This lid of a palm-sized camera quadcopter holds the upper ends of four arm pivots. Datum: body axis, floor z = 0, nose to −y; mm.
- Lower shell: seam z 18, outer radius 18.95, sides hollowed to x ±14.5 by 27 radii; its locating ribs reach z 19 at radius 17.67.
- Arm barrels: radius 4.95, top z 20.25, pivots 23.8 out on the diagonals; open stop 40° clockwise of outward. The arms, 7.2 wide with tops at z 20.2, fold 110° anticlockwise from outward, up against the body.
- Pivot pins: 3.4 diameter; heads 7×1, tops z 23, notched 2.1 wide inboard to 2.75 from the axis. They must not turn.
- Two 0.5 wires enter inboard of each barrel, z 18.6.
- Camera: 5.6 barrel at z 18; 1.5 foam on top (y −15.5, z 21.25), squeezed by a third.
- Switch knob at bearing 108°, z 20.5; Micro-USB plug at (5, 14.4) facing 78°, z 21.
- Warm WiFi board, top z 24.1; aerials reach z 27.
- Propellers sweep outside radius 18 above z 26.
- 200,000 a year.

The dome has to cover wires up to z 27 and still stay inside the propellers' sweep. I crown it at z 30.5, with a band 0.5 mm higher, and bring its brow in to a radius of 16.8 mm at z 25.9. It is injection moulded in ABS with a 1 mm crown.

Four lugs stand out at z 20.4, which leaves 0.15 mm over each barrel. Each is recessed for the pin's head, with 1.6 mm of plastic beneath it to take the clamping. A 2 mm key runs from the dome into the head's notch, so the pin cannot turn as its screw is driven.

The lens opening, the wire windows and both tail ports all start at the seam. The core can then form them without slides. At the two side hollows the outer faces of the walls lean outward by 1° as they rise. Inner faces parallel to them would catch the core, with an undercut of 0.15 mm a side. So the inner faces lean inward by 1° instead, which thickens these walls from 1 mm at the seam to 1.3 mm under the crown.

Under the crown a thin rib comes down to z 22.25 and presses the camera's foam from 1.5 to 1 mm. Two slots above the WiFi board let warm air out.

The model, in CadQuery:

```python
"""Upper shell."""

from math import cos, degrees, radians, sin, sqrt, tan
import cadquery as cq

DRAFT = 1
SLOPE = tan(radians(DRAFT))
WALL = 1.0
LEAD_IN = 0.3
PIVOT_R = 23.8
FOLD_RANGE = 110  # from radial to folded, anticlockwise
CW, CCW = -1, 1
CORNERS = {  # bearing of the pivot, fold angle, bearing of the blades, hand
    "front left": (315, 46, 6, CW),
    "rear left": (45, 41, 94, CCW),
    "rear right": (135, 42, -1, CW),
    "front right": (225, 46, 89, CCW),
}
BODY_R = 19
ROOM_R = 17.75
SEAM_Z = 18
SEAM_R = RIM_R = BODY_R - 0.05  # drafted both ways from the lugs
EAVE_Z = 22
RIM_Z = 23.7
DOME_Z = 30.5
BROW_R, BROW_Z = 16.8, 25.9
BAND_W, BAND_RISE, BAND_FLANK, BAND_R = 9, 0.5, 32, 29
SIDE_LEDGES = [(114, 0.7, 0.1), (72, 1.0, 0.4)]  # degrees wide, drop at the brow, drop at the rim
END_LEDGE_ANGLE, END_LEDGE_R, END_LEDGE_Z = 30, 17.7, 24.5
WAIST, WAIST_R = 14.5, 27
BELLY_HALF = 17
BOX_Z = 9.7
VENTS, VENT_SIZE = [(-8.6, 5.8), (-8.4, 7.8)], (2.4, 0.8)
EAVE_NOTCH_BEARING, EAVE_NOTCH = -25.5, (1.6, 0.9)
LENS_HOLE_D = 5.8
TOP_LUG_R, TOP_LUG_ROOT, TOP_LUG_Z0, TOP_LUG_Z1 = 5.2, 8, 20.4, 23
SHROUD_R, POCKET_R, SHROUD_BLEND = 6, 5.1, 1.3
STOP_ANGLE = 40
HEAD_D, HEAD_H, HEAD_RECESS_D = 7, 1, 7.8
KEY_W, KEY_BITE, KEY_Z = 2, 0.7, 23.4
PIN_D1 = 3.4
PIN_PLAY = 0.2
WINDOW_Y, WINDOW_W = -0.8, 3.4  # the motor leads' way into the body
ARM_W = 7.2
STOP_Y = ARM_W / 2 + 0.02
CAMERA_PAD = (6, 3.2)
CAMERA_PAD_SEAT = 1
CAMERA_W = 6.5
CAMERA_BACK = -14
CAMERA_TOP, CAMERA_PAD_Y = SEAM_Z + CAMERA_W / 2, CAMERA_BACK - CAMERA_PAD[1] / 2 + 0.1
RIB_T = 1.1
SWITCH_AT = 14.6
SWITCH_BEARING = 108
SWITCH_PORT = (4, 3.4)
CHARGER_SOCKET, CHARGER_PORT = (5, 14.4, 78), (8.2, 4.7)


def polar(r, angle):
    return r * cos(radians(angle)), r * sin(radians(angle))


SWITCH_SPOT = (*polar(SWITCH_AT, SWITCH_BEARING), SWITCH_BEARING)


def pivots(z=0):
    """The four pivots at height z, each with x pointing away from the body."""
    return [
        cq.Location((0, 0, 0), (0, 0, 1), bearing) * cq.Location((PIVOT_R, 0, z))
        for bearing, *_ in CORNERS.values()
    ]


def at_pivots(part, z=0):
    """Four copies of a part, one at each pivot."""
    copies = [part.val().moved(place) for place in pivots(z)]
    return cq.Workplane(obj=cq.Compound.makeCompound(copies))


def waist_cones(more=0, slope=SLOPE):
    """The drafted hollows in the body's two sides, narrowing upward by the slope."""
    cone = cq.Workplane(
        obj=cq.Solid.makeCone(
            WAIST_R + more + (SEAM_Z - BOX_Z) * slope,
            WAIST_R + more - (DOME_Z - SEAM_Z) * slope,
            DOME_Z - BOX_Z,
            cq.Vector(WAIST + WAIST_R, 0, BOX_Z),
        )
    )
    return cone.union(cone.rotate((0, 0, 0), (0, 0, 1), 180))


def crown(top, r, z):
    """Points of an arc that is level on the axis at top and falls to z at r."""
    radius = (r ** 2 + (top - z) ** 2) / (2 * (top - z))
    return (0, top), (r / 2, top - radius + sqrt(radius ** 2 - r ** 2 / 4)), (r, z)


def turned(*points):
    """A solid of revolution about z, from the corners (r, z) of its section."""
    return cq.Workplane("XZ").polyline(points).close().revolve(360, (0, 0, 0), (0, 1, 0))


def tapered(plan, z0, z1, draft=DRAFT):
    """A plan at z0, carried up or down to z1 and narrowing by the draft."""
    solid = cq.Workplane("XY", origin=(0, 0, z0)).placeSketch(plan).extrude(abs(z1 - z0), taper=draft)
    return solid.mirror("XY", (0, 0, z0)) if z1 < z0 else solid


def upright(bearing):
    """The upright plane through the z axis, in which a section runs outward at that bearing."""
    return cq.Plane(origin=(0, 0, 0), xDir=(*polar(1, bearing), 0), normal=(*polar(1, bearing - 90), 0))


def ledge(bearing, angle, inner, outer):
    """What is cut from the dome's edge for a ledge that falls from inner to outer (r, z)."""
    beyond = (2 * outer[0] - inner[0], 2 * outer[1] - inner[1])
    return (
        cq.Workplane(upright(bearing - angle / 2))
        .polyline([inner, beyond, (beyond[0], DOME_Z), (inner[0], DOME_Z)])
        .close()
        .revolve(angle, (0, 0, 0), (0, 1, 0))
    )


def dome_room():
    """All that is hollow under the dome."""
    top, middle, end = crown(DOME_Z - WALL, 14.5, 26.1)
    return (
        cq.Workplane("XZ")
        .moveTo(*top)
        .threePointArc(middle, end)
        .lineTo(16.3, 23.8)
        .lineTo(ROOM_R - 0.08, 22.9)
        .lineTo(ROOM_R, SEAM_Z)
        .lineTo(0, SEAM_Z)
        .close()
        .revolve(360, (0, 0, 0), (0, 1, 0))
    )


def stop_flats(z):
    """What is cut, from the seam to z, for the flats that the barrels pass and the folded arms come up against."""
    plan = (
        cq.Sketch()
        .push([polar(8, FOLD_RANGE)])
        .rect(12, 2 * STOP_Y, angle=FOLD_RANGE)
        .reset()
        .push([(-POCKET_R + 0.05 + 3 / 2, 3.6 / 2)])
        .rect(3, 3.6)
        .reset()
        .clean()
    )
    return at_pivots(tapered(plan, SEAM_Z, z))


def shroud_plan():
    """The wall round the clockwise side of a barrel; its radial end is the stop of the open arm."""
    end = degrees(-0.02 / SHROUD_R) - STOP_ANGLE
    outside = [polar(9, end), (7, 7), (-7, 7), (-7, -1), (0, -1), polar(2, end)]
    return cq.Sketch().circle(SHROUD_R).polygon([*outside, outside[0]], mode="s")


def gusset(*points):
    return (
        cq.Workplane(upright(90 - STOP_ANGLE))
        .workplane(offset=POCKET_R - 0.6)
        .polyline(points)
        .close()
        .extrude(2)
    )


def webs(z):
    """Fills the corners where the wall runs on into a shroud, from the seam to z."""
    plan = (
        cq.Sketch()
        .push([(16.3, 10.6), (-16.3, -10.6)])
        .rect(3, 3.4)
        .reset()
        .push([(10.2, 1.5 - BELLY_HALF), (-10.2, BELLY_HALF - 1.5)])
        .rect(4.6, 3)
        .reset()
    )
    return tapered(plan, SEAM_Z, z)


def facing(x, y, bearing, z=0):
    """A place whose -y points at that bearing."""
    return cq.Location((x, y, z), (0, 0, 1), bearing + 90)


def wall_openings():
    """What is cut from the upper shell for the two ports, and for the notch in the left eave."""
    openings = (
        cq.Workplane(cq.Plane(facing(*polar(BODY_R - 0.5, EAVE_NOTCH_BEARING), EAVE_NOTCH_BEARING, EAVE_Z)))
        .rect(EAVE_NOTCH[0], 2)
        .extrude(EAVE_NOTCH[1], taper=3 * DRAFT)
    )
    for spot, (width, height) in ((SWITCH_SPOT, SWITCH_PORT), (CHARGER_SOCKET, CHARGER_PORT)):
        port = (
            cq.Workplane(cq.Plane(facing(*spot, SEAM_Z)))
            .center(0, -5 / 2)
            .rect(width, 5)
            .extrude(height, taper=DRAFT)
        )
        openings = openings.union(port)
    return openings


def make_upper_shell():
    band_z = DOME_Z + BAND_RISE
    foot_x, foot_z = BAND_W / 2 + 3, band_z - 0.35 - 3 * tan(radians(BAND_FLANK))
    band = (
        cq.Workplane("XZ")
        .moveTo(-BAND_W / 2, band_z - 0.35)
        .threePointArc((0, band_z), (BAND_W / 2, band_z - 0.35))
        .lineTo(foot_x, foot_z)
        .lineTo(-foot_x, foot_z)
        .close()
        .revolve(360, (0, band_z - BAND_R, 0), (1, band_z - BAND_R, 0))
        .intersect(cq.Workplane("XY", origin=(0, 0, BROW_Z - 0.5)).circle(BROW_R - 0.3).extrude(8))
    )

    sides = (
        dome_room()
        .union(
            cq.Workplane("XY", origin=(0, 0, SEAM_Z))
            .rect(3 * BODY_R, 3 * BODY_R)
            .extrude(EAVE_Z - SEAM_Z)
        )
        .intersect(waist_cones())
    )

    shroud = (
        cq.Workplane("XY", origin=(0, 0, SEAM_Z - TOP_LUG_Z0))
        .placeSketch(shroud_plan())
        .extrude(TOP_LUG_Z0 + SHROUD_BLEND - SEAM_Z)
        .union(gusset((-0.3, -1.1), (1.4, 0), (1.4, SHROUD_BLEND), (-0.3, SHROUD_BLEND)))
        .cut(
            turned(
                (SHROUD_R, -2),
                (SHROUD_R + 1, -2),
                (SHROUD_R + 1, SHROUD_BLEND),
                (TOP_LUG_R - 0.1, SHROUD_BLEND),
                (SHROUD_R, 0),
            )
        )
    )

    vents = cq.Sketch().push(VENTS).slot(VENT_SIZE[0] - VENT_SIZE[1], VENT_SIZE[1]).reset()
    bridge = cq.Sketch().push([(0, CAMERA_PAD_Y)]).rect(CAMERA_W + 1, RIB_T).reset()
    room = (
        dome_room()
        .cut(waist_cones(WALL, -SLOPE))  # the walls lean inward, so that the core draws
        .cut(tapered(bridge, BROW_Z + 1, CAMERA_TOP + CAMERA_PAD_SEAT))  # presses the camera's pad
    )

    top, middle, brow = crown(DOME_Z, BROW_R, BROW_Z)
    shell = (
        cq.Workplane("XZ")
        .moveTo(*top)
        .threePointArc(middle, brow)
        .tangentArcPoint((RIM_R, RIM_Z), relative=False)
        .lineTo(BODY_R, TOP_LUG_Z0)
        .lineTo(SEAM_R, SEAM_Z)
        .lineTo(0, SEAM_Z)
        .close()
        .revolve(360, (0, 0, 0), (0, 1, 0))
        .union(band)
    )
    for bearing in (0, 180):
        for angle, brow_drop, rim_drop in SIDE_LEDGES:
            shell = shell.cut(
                ledge(bearing, angle, (BROW_R - 0.1, BROW_Z - brow_drop), (BODY_R, RIM_Z - rim_drop))
            )
        shell = shell.cut(
            ledge(bearing + 90, END_LEDGE_ANGLE, (END_LEDGE_R, END_LEDGE_Z), (BODY_R, RIM_Z - 0.1))
        )
    shell = shell.union(webs(TOP_LUG_Z0)).cut(sides).cut(stop_flats(EAVE_Z))

    # Shrouds, lugs and the keys of the pivot pins
    pocket = cq.Workplane("XY").circle(POCKET_R).extrude(TOP_LUG_Z0 - SEAM_Z)
    root = [
        (-5.6, -TOP_LUG_ROOT / 2),
        polar(TOP_LUG_R, -104),
        polar(TOP_LUG_R, 104),
        (-5.6, TOP_LUG_ROOT / 2),
    ]
    lug_plan = cq.Sketch().circle(TOP_LUG_R).polygon([*root, root[0]]).clean()
    lug = cq.Workplane("XY").placeSketch(lug_plan).extrude(TOP_LUG_Z1 - TOP_LUG_Z0)
    recess = cq.Workplane("XY").circle(HEAD_RECESS_D / 2).extrude(HEAD_H)
    key = (
        cq.Workplane("XY")
        .center(-HEAD_D / 2 + KEY_BITE - 2.8 / 2, 0)
        .rect(2.8, KEY_W)
        .extrude(KEY_Z - TOP_LUG_Z1 + HEAD_H)
    )
    shell = (
        shell.union(at_pivots(shroud, TOP_LUG_Z0))
        .cut(at_pivots(pocket, SEAM_Z))
        .union(at_pivots(lug, TOP_LUG_Z0))
        .cut(at_pivots(recess, TOP_LUG_Z1 - HEAD_H))
        .union(at_pivots(key, TOP_LUG_Z1 - HEAD_H))
        .copyWorkplane(cq.Workplane("XY", origin=(0, 0, TOP_LUG_Z1 - HEAD_H)))
        .pushPoints(pivots())
        .cskHole(PIN_D1 + PIN_PLAY / 2, PIN_D1 + 2 * LEAD_IN, 90, depth=2)
    )

    lens_hole = (
        cq.Workplane("XZ", origin=(0, -BODY_R, SEAM_Z))
        .circle(LENS_HOLE_D / 2)
        .extrude(2, both=True)
    )
    shell = (
        shell.cut(room)
        .cut(tapered(vents, DOME_Z - WALL, BROW_Z + 0.5))
        .cut(lens_hole)
    )

    # Windows for the motor leads, ports of the switch and the charging socket
    window = (
        cq.Workplane("XY")
        .center(-5.5, WINDOW_Y)
        .rect(3, WINDOW_W)
        .extrude(TOP_LUG_Z0 - SEAM_Z)
    )
    return shell.cut(at_pivots(window, SEAM_Z)).cut(wall_openings())


result = make_upper_shell()
```
